The floor of our switchgear cabinet has a cable opening, closed from below by a steel plate that the installer takes off, cuts for his glands and refits. Please design the seal between the two. The cabinet must keep out dust and hose water (IP55) in rooms of up to 40 °C.

All places count from the opening's middle. The opening is 510 × 150 mm with corners of 22; the plate is 546 × 186 with corners of 20. Twelve round stand-offs, 7.1 across, take the plate's screws: at x = 0, ±110 and ±220 with y = ±84, and at x = ±264 with y = 0. They project 2 mm below the floor and stop the plate there.

The plate is 3 mm thick and shouldn't bow between screws, so keep the seal's push under 70 N a screw. Volume: 500 a year.

Because the stand-offs fix the gap at 2 mm, the squeeze depends only on the free thickness. Foam of 3 mm is pressed by a third, whoever tightens the screws.

Closed-cell EPDM soaks up no water and is soft. The frame covers about 24,600 mm², and at some 30 kPa that makes 24,600 × 0.03 / 12 = 62 N a screw, an estimate still to be tested. Solid rubber squeezed as far would push many times harder and bow the plate.

The outline follows the plate and the inside follows the opening, which gives a land 18 mm wide on all four sides. The twelve holes are 7.1 mm, the size of the stand-offs: the gasket hangs on them while the plate is offered up, and 5.4 mm of foam remains on either side of each.

It is cut in one piece with a steel-rule die, so there is no joint to leak.

The part in CadQuery (millimetres):

```python
"""Gland gasket. Closed-cell EPDM. Squeezed by a third, down to the stand-offs, it loads each screw with an estimated 62 N."""

import cadquery as cq

SHEET = 2
GLAND_OPENING = (510, 150)
GLAND_PLATE = (546, 186)
GLAND_SEAL_T = 3
GLAND_GAP = 2
GLAND_R = 20
OPENING_R = 22
GLAND_STANDOFF = (4, 7.1, SHEET + GLAND_GAP)
GLAND_SCREWS = [(x, y) for x in range(-220, 221, 110) for y in (-84, 84)] + [(-264, 0), (264, 0)]


def pad(size, z0, z1, r):
    """A rounded rectangle from z0 to z1."""
    return (
        cq.Workplane("XY", origin=(0, 0, z0))
        .rect(*size)
        .extrude(z1 - z0)
        .edges("|Z")
        .fillet(r)
    )


gasket = (
    pad(GLAND_PLATE, 0, GLAND_SEAL_T, GLAND_R)
    .cut(pad(GLAND_OPENING, 0, GLAND_SEAL_T, OPENING_R))
    .faces(">Z")
    .workplane(origin=(0, 0, 0))
    .pushPoints(GLAND_SCREWS)
    .hole(GLAND_STANDOFF[1])
)

result = gasket
```
